Frame of a 1.1 kW fan-cooled motor; 20,000 a year. Datum: shaft axis and front joint face (x = 0, rearward positive).
- Stator core: steel, 120.16 mm diameter, x = 30 to 120, enters from the front. Gives off 230 W; reacts 13 N m; runs at 90 °C.
- End shields: registers 120.99 (front) and 118.99 mm (rear, x = 150), 4 mm long; four M6 bolts each on a 140 mm circle, at top, bottom and sides, reaching 11 mm in.
- Two feet: seats 61 mm below the axis, M6 at x = 53 and 95, 44 mm to each side. They must also fit left and right. Base 79.8 mm below the axis.
- Terminal box on top: gasket 63 mm square outside, 55 inside, centred at x = 45.5, 75.5 mm above the axis; M4 on a 47 mm square, through the box's four 8 mm feet, which stand on bare metal and earth the frame. Terminal board: two M4, 18 mm apart along the axis.
- Nine leads rise side by side at x = 22.5, within 15 mm of the middle.
- Nameplate: four 2 mm rivets on 57 x 34.8 mm.
- Outer earth: one M5 on the nameplate's side, at x = 36, 44 mm above the axis.
- Cooling air flows forward outside; IP55.

The heat asks for a conductive, finned shell, and the many seats ask for a casting that forms them all. A380 die casting does both, and 20,000 a year carries a die with four side slides.

Each quarter's fins stand parallel, so one slide can draw them: 8.7 mm pitch, 1.8 mm at the tip, 1.5 degrees of draft. Their tips reach 72.5 mm, clear of the base.

The shell is 3 mm thick at the stator. Its seat is bored to 120.00 mm, which leaves 0.16 mm of shrink fit, about half of it at 90 °C. The front register is 121 mm, so the core passes; the rear one is 119, so the core stops on its step.

The corner bosses repeat the M6 threads on the bottom and both sides. Only the bottom seats are milled. Slits core out the top bosses, and open to the rear so that rain drains.

With the feet on the nameplate's side the outer earth is lost: a foot's saddle starts at x = 39.5, 3.5 mm from the middle of the M5, and leaves no room for its head. The earth must then move to an M6 in one of the freed bottom seats, which are milled bare, and be marked there.

The pedestal is hollow round two posts for the board. A window near its front edge lets the leads up straight from the coil ends.

The part in CadQuery (millimetres):

```python
"""Housing. The origin lies on the shaft axis, 75 mm behind the front joint face; x points to the rear, z up.

FOOT_FIRST, FOOT_X, HOUSING_FRONT, HOUSING_X and BOX_X count from the motor's flange face, 26 mm ahead of that joint.
"""

from math import radians, tan
import cadquery as cq

FOOT_ALONG = 100
FOOT_FIRST = 50
DRAFT, STOCK = 1.5, 0.5
SLOPE = tan(radians(DRAFT))
PITCH = {4: 0.7, 5: 0.8, 6: 1}
HOUSING_FRONT, HOUSING_L = 26, 150
HOUSING_X = HOUSING_FRONT + HOUSING_L / 2
SHELL_R, BAND_R, BAND_L, BAND_RAMP = 63, 66, 9.5, 3
FRONT_BORE_R = 60.5
SEAT_R = 60
REAR_BORE_R = 59.5
FIN_PITCH, FIN_T, FIN_L, FIN_TIP, SHORT_FIN_TIP = 8.7, 1.8, 141, 72.5, 58
LUG_W, LUG_L, LUG_TOP, LUG_TAP, BOLT_R = 14.5, 17, 76.5, 12.7, 70
FOOT_X = FOOT_FIRST + FOOT_ALONG / 2
BOSS_PITCH, BOSS_W, BOSS_FACE, BOSS_EDGE, BOSS_INNER, BOSS_HOLE, BOSS_TAP = 42, 17.5, 61, 52, 35, 44, 12
BOSS_XS = [FOOT_X - HOUSING_X + side * BOSS_PITCH / 2 for side in (-1, 1)]
EARTH_PAD_W, EARTH_PAD_TAP, SLIT_W = 16.5, 12.5, 2.2
EARTH_PAD_X = BOSS_XS[0] - (BOSS_W + EARTH_PAD_W) / 2
BOX_X, PEDESTAL_W, PEDESTAL_TOP, PEDESTAL_WALL = 71.5, 63, 75.5, 3.5
BOX_SCREWS, PEDESTAL_TAP, POST_R = 47, 11, 4.5
WINDOW_X, WINDOW_L, WINDOW_W = -22.5, 9, 34  # the leads' way up, from the middle of the box
RIVETS_L = 57
RIVETS_H = 4 * FIN_PITCH
RIVET_D = 2
RIVET_L = 5
CORE_L = 90
STOP_R = 4
STUD_PITCH = 18
X, Y, Z = (1, 0, 0), (0, 1, 0), (0, 0, 1)


def pos(x, y, z=0):
    return cq.Location((x, y, z))


def rot(axis, angle):
    return cq.Location((0, 0, 0), axis, angle)


def revolved(*corners):
    return cq.Workplane("XZ").polyline(corners).close().revolve(360, (0, 0, 0), (0, 1, 0))


def drafted(length, width, root, top, radius=0):
    """A block that stands from z = root to top, where it measures length x width."""
    grow = (top - root) * SLOPE
    base = cq.Sketch().rect(length + 2 * grow, width + 2 * grow)
    if radius:
        base = base.vertices().fillet(radius + grow)
    return cq.Workplane("XY", origin=(0, 0, root)).placeSketch(base).extrude(top - root, taper=DRAFT)


def drilled(d, depth):
    return revolved((0, 0), (d / 2, 0), (d / 2, -depth), (0, -depth - 0.3 * d))


def tapped(d, depth):
    """A blind thread, down from z = 0; the drill goes 1.6 pitches further."""
    core, floor = (d - PITCH[d]) / 2, depth + 1.6 * PITCH[d]
    return revolved((0, 0), (d / 2, 0), (d / 2, -depth), (core, -depth), (core, -floor), (0, -floor - 0.6 * core))


def pin(d, depth=13.5):
    """The die's pin that cores a hole for a thread, down from z = 0."""
    r = (d - PITCH[d]) / 2 - 0.05
    return revolved((0, STOCK), (r, STOCK), (r - depth * SLOPE, -depth), (0, -depth))


def at(places, shape):
    return cq.Workplane().newObject([solid.moved(place) for place in places for solid in shape.vals()])


def square(size, z=0):
    return [pos(u * size / 2, v * size / 2, z) for u in (-1, 1) for v in (-1, 1)]


def circle_of(count, radius, z=0, start=0):
    return [rot(Z, start + k * 360 / count) * pos(radius, 0, z) for k in range(count)]


FLIP = rot(X, 180)
PEDESTAL = pos(BOX_X - HOUSING_X, 0, 0)
ENDS = [rot(Y, turn) * pos(0, 0, HOUSING_L / 2) for turn in (-90, 90)]
LUG_HOLES = [end * place for end in ENDS for place in circle_of(4, BOLT_R)]
FOOT_SEATS = [FLIP * pos(x, side * BOSS_HOLE, BOSS_FACE) for x in BOSS_XS for side in (-1, 1)]
SPARE_SEATS = [rot(X, turn) * seat for turn in (90, -90) for seat in FOOT_SEATS]
EARTH_PAD = rot(X, 90) * pos(EARTH_PAD_X, BOSS_HOLE, BOSS_FACE - 1)
RIVET_HOLES = [rot(X, 90) * pos(u * RIVETS_L / 2, v * RIVETS_H / 2, FIN_TIP) for u in (-1, 1) for v in (-1, 1)]
POSTS = [pos(side * STUD_PITCH / 2, 0, 0) for side in (-1, 1)]
PEDESTAL_HOLES = [PEDESTAL * pos(0, 0, PEDESTAL_TOP) * place for place in square(BOX_SCREWS) + POSTS]
BARREL = cq.Workplane("XY").cylinder(HOUSING_L, SHELL_R).rotate((0, 0, 0), (0, 1, 0), 90)


def fin(tip):
    return (
        drafted(FIN_L, FIN_T, 45, tip)
        .edges("|Y").edges(">Z").fillet(2.5)
        .edges("|X").edges(">Z").fillet(0.6)
    )


def finned_shell():
    tall, short = fin(FIN_TIP).val(), fin(SHORT_FIN_TIP).val()
    side = cq.Workplane("XY").rarray(1, FIN_PITCH, 1, 8).eachpoint(lambda place: tall.moved(place))
    side.add(cq.Workplane("XY").rarray(1, 9 * FIN_PITCH, 1, 2).eachpoint(lambda place: short.moved(place)))
    shell = BARREL.union(at([rot(X, turn) for turn in range(0, 360, 90)], side))
    skin = shell.faces(cq.selectors.AreaNthSelector(-1)).val()
    return shell.newObject([edge for wire in skin.innerWires() for edge in wire.Edges()]).fillet(0.8)


def half_boss(x, side, width, face):
    """What one slide of the die forms of a corner boss: it ends at the diagonal, where the next slide begins."""
    slide = cq.Workplane("YZ").polyline([(0, 0), (90, 90), (-90, 90)]).close().extrude(HOUSING_L / 2, both=True)
    return (
        drafted(width, BOSS_EDGE - BOSS_INNER, 30, face, 1)
        .translate((x, side * (BOSS_INNER + BOSS_EDGE) / 2, 0))
        .intersect(slide)
    )


def quarter(boss_face):
    """Lugs and bosses of one side of the housing, standing toward +z."""
    beyond = cq.Workplane("XY").box(40, 40, 100, centered=(False, True, False)).translate((STOCK, 0, 0))
    lug = drafted(2 * LUG_L, LUG_W, SEAT_R, LUG_TOP).edges("not <Z").fillet(2).cut(beyond)
    side = at(circle_of(2, HOUSING_L / 2), lug)
    for x in BOSS_XS:
        for hand in (-1, 1):
            side.add(half_boss(x, hand, BOSS_W, boss_face))
    return side


def housing_cores():
    """The room inside the casting: two cones, which meet at the stator's shoulder."""
    end, shoulder = HOUSING_L / 2 + STOCK, CORE_L / 2
    cores = cq.Workplane("XY")
    for r, z in ((SEAT_R, -end), (REAR_BORE_R - 0.3, end)):
        cores.add(at([rot(Y, 90)], revolved((0, z), (r, z), (REAR_BORE_R - 0.6, shoulder), (0, shoulder))))
    return cores


def cross(width, land):
    """A square opening, less a land round each of the box's screws"""
    return (
        cq.Sketch()
        .rect(width, width)
        .push(square(BOX_SCREWS + 2 * land))
        .rect(4 * land, 4 * land, mode="s")
        .reset()
        .vertices("not (>X or <X or >Y or <Y)")
        .fillet(land)
        .reset()
        .vertices(">X or <X or >Y or <Y")
        .fillet(1.5)
        .reset()
    )


def boss_cores():
    """Slits core the top bosses, open to the rear so that rain runs out, and the seam between earth pad and boss"""
    tops = [pos(x + 4, side * BOSS_HOLE, BOSS_FACE + 1) * FLIP for x in BOSS_XS for side in (-1, 1)]
    seam = rot(X, 90) * pos(BOSS_XS[0] - BOSS_W / 2, BOSS_HOLE - 3.5, BOSS_FACE + 1) * FLIP
    return (
        at(tops, drafted(BOSS_W, SLIT_W, 0, 14.5, 0.6))
        .add(at([seam], drafted(SLIT_W, 13, 0, 14.5, 0.6)))
        .cut(BARREL)
    )


def housing_casting():
    bands = at(ENDS, revolved((0, STOCK), (BAND_R, STOCK), (BAND_R, -BAND_L), (SHELL_R - BAND_RAMP, -BAND_L - 2 * BAND_RAMP), (0, -BAND_L - 2 * BAND_RAMP)))

    pad_top = BOSS_EDGE - 0.5
    above = (
        cq.Workplane("YZ")
        .polyline([(-BOSS_FACE, pad_top), (0, pad_top + BOSS_FACE * SLOPE), (0, 90), (-BOSS_FACE, 90)])
        .close()
        .extrude(HOUSING_L / 2, both=True)
    )
    earth_pad = (
        at([rot(X, 90)], half_boss(EARTH_PAD_X, 1, EARTH_PAD_W, BOSS_FACE - 1))
        .union(half_boss(EARTH_PAD_X, -1, EARTH_PAD_W, BOSS_FACE - 1))
        .cut(above)
    )

    post = revolved((0, 0), (POST_R, 0), (POST_R + 25 * SLOPE, -25), (0, -25))
    window = at([pos(WINDOW_X, 0, PEDESTAL_TOP + 50) * FLIP], drafted(WINDOW_L, WINDOW_W, 55, 75, 3))
    well = (
        cq.Workplane("XY", origin=(0, 0, PEDESTAL_TOP + STOCK))
        .placeSketch(cross(PEDESTAL_W - 2 * PEDESTAL_WALL, STOP_R))
        .extrude(-25, taper=DRAFT)
        .cut(at([pos(0, 0, PEDESTAL_TOP + STOCK) * place for place in POSTS], post))
        .cut(BARREL)
        .union(window)
    )

    sides = at([rot(X, turn) for turn in (0, 90, -90)], quarter(BOSS_FACE)).add(at([FLIP], quarter(BOSS_FACE + STOCK)))
    pads = (
        at([PEDESTAL], drafted(PEDESTAL_W, PEDESTAL_W, 50, PEDESTAL_TOP + STOCK, 3))
        .add(earth_pad)
        .add(at(RIVET_HOLES, drafted(5, FIN_PITCH, -15, 0)))
    )
    ring = cq.Workplane("XZ").moveTo(6.6, 0).circle(0.8).revolve(360, (0, 0, 0), (0, 1, 0))
    marks = at(SPARE_SEATS, ring).add(at([EARTH_PAD], cq.Workplane("XY").box(EARTH_PAD_W - 5, EARTH_PAD_W - 3, 1)))
    pins = (
        at(LUG_HOLES + FOOT_SEATS + SPARE_SEATS, pin(6))
        .add(at([EARTH_PAD], pin(5)))
        .add(at(PEDESTAL_HOLES[:4], pin(4)))
        .add(at(PEDESTAL_HOLES[4:], pin(4, 9)))
    )
    return (
        finned_shell()
        .union(bands.add(sides).add(pads))
        .cut(housing_cores().add(at([PEDESTAL], well)).add(boss_cores()).add(marks).add(pins))
    )


HOUSING_BORE = [(FRONT_BORE_R + 0.5, -HOUSING_L / 2), (FRONT_BORE_R, 0.5 - HOUSING_L / 2), (FRONT_BORE_R, -CORE_L / 2 - 2), (SEAT_R, -CORE_L / 2),
                (SEAT_R, CORE_L / 2), (REAR_BORE_R, CORE_L / 2), (REAR_BORE_R, HOUSING_L / 2)]


def bored(contour):
    return revolved((0, contour[0][1]), *contour, (0, contour[-1][1]))


def cutter(width):
    return cq.Workplane("XY").box(width, width, 1, centered=(True, True, False))


turned = at([rot(Y, 90)], bored(HOUSING_BORE)).add(at(ENDS, cq.Workplane("XY").circle(90).extrude(1)))
milled = at([PEDESTAL * pos(0, 0, PEDESTAL_TOP)], cutter(PEDESTAL_W + 1)).add(at(FOOT_SEATS, cutter(BOSS_W + 2)))
holes = (
    at(LUG_HOLES, tapped(6, LUG_TAP))
    .add(at(FOOT_SEATS + SPARE_SEATS, tapped(6, BOSS_TAP)))
    .add(at([EARTH_PAD], tapped(5, EARTH_PAD_TAP)))
    .add(at(PEDESTAL_HOLES, tapped(4, PEDESTAL_TAP)))
    .add(at(RIVET_HOLES, drilled(RIVET_D, RIVET_L + 1)))
)

result = housing_casting().cut(turned.add(milled)).cut(holes)
```
